A master arm's elbow is driven from the shoulder through a parallelogram. This part is its long side, and links a crank to the forearm.

The two pivots are parallel and 245 mm apart, the same as the upper arm beside it. Each pivot is a 6 mm shoulder screw that carries two 686 ball bearings side by side, 13 mm outside and 5 mm wide each. The crank's screw has a shoulder 10 mm long.

The crank is 100 mm long. Motor and balance spring together put up to 11.4 N m on it, and at the far end of travel the link stands 65° from square to it. The force goes both ways, at up to 180°/s. Any stretch or play is felt in the surgeon's hand. The link is in plain view, and is wiped with disinfectant.

120 a year.

At 65° from square the crank's effective arm is only 100 × cos 65° = 42 mm, so the link sees 11.4 / 0.042 = 270 N, in pull and push.

A bar 12 × 10 mm carries that with ease: it would buckle only at about 11 kN, and 270 N changes its length by less than 0.01 mm. The thickness comes from the bearings, two of 5 mm, and matches the 10 mm shoulder.

Each eye is 17 mm across and bored 13.03 mm, so the bearings are bonded in rather than pressed. That leaves 2 mm of wall, which keeps the eye small; its stress is about 7 MPa. Radii of 8 mm lead from bar to eye, and 0.8 mm chamfers run round both faces.

The link is milled from 6061-T6, with both bores cut in one clamping, since their distance must match the upper arm's. It is painted, with the bores masked.

The part in build123d (millimetres):

```python
"""Rod."""

from build123d import *

BOND = 0.03
UPPER_ARM = 245
ROD_T = 10
CUT = Mode.SUBTRACT
X, Y, Z = Vector(1, 0, 0), Vector(0, 1, 0), Vector(0, 0, 1)
ACROSS = {"x": (Plane.YZ, 1), "y": (Plane.XZ, -1), "z": (Plane.XY, 1)}


def outline(corners, inset=0):
    with BuildSketch() as s:
        turning = sum(a[0] * b[1] - b[0] * a[1] for a, b in zip(corners, corners[1:] + corners[:1]))
        Polygon(*[c[:2] for c in corners[:: 1 if turning > 0 else -1]], align=None)
        for u, v, *radius in corners:
            if radius:
                fillet(s.vertices().sort_by_distance((u, v, 0))[0], radius[0])
        if inset:
            offset(amount=-inset)
    return s.sketch


def pane(u0, u1, v0, v1, radius=0):
    return outline([(u, v, radius) if radius else (u, v) for u, v in ((u0, v0), (u1, v0), (u1, v1), (u0, v1))])


def discs(points, d):
    with BuildSketch() as s:
        with Locations(*points):
            Circle(d / 2)
    return s.sketch


def across(axis, sketch, at):
    plane, sign = ACROSS[axis[-1]]
    return plane.offset(sign * at) * sketch


def prism(axis, sketch, a, b, mode=Mode.ADD):
    return extrude(across(axis, sketch, a), abs(b - a), dir={"x": X, "y": Y, "z": Z}[axis[-1]] * (b - a), mode=mode)


def pins(axis, points, d, a, b):
    return prism(axis, discs(points, d), a, b)


def holes(axis, points, d, a, b):
    return prism(axis, discs(points, d), a, b, CUT)


def rim(part, axis, at):
    """The outer edges of the flat faces at that height."""
    return [e for f in part.faces().filter_by(axis) if abs(f.center().dot(axis.direction) - at) < 0.01 for e in f.outer_wire().edges()]


with BuildPart() as p:
    prism("z", pane(0, UPPER_ARM, -6, 6), 0, ROD_T)
    pins("z", [(0, 0), (UPPER_ARM, 0)], 17, 0, ROD_T)
    fillet([e for e in p.edges().filter_by(Axis.Z) if abs(abs(e.center().Y) - 6) < 0.01], 8)
    chamfer(rim(p, Axis.Z, ROD_T) + rim(p, Axis.Z, 0), 0.8)
    holes("z", [(0, 0), (UPPER_ARM, 0)], 13 + BOND, 0, ROD_T)

result = p.part
```
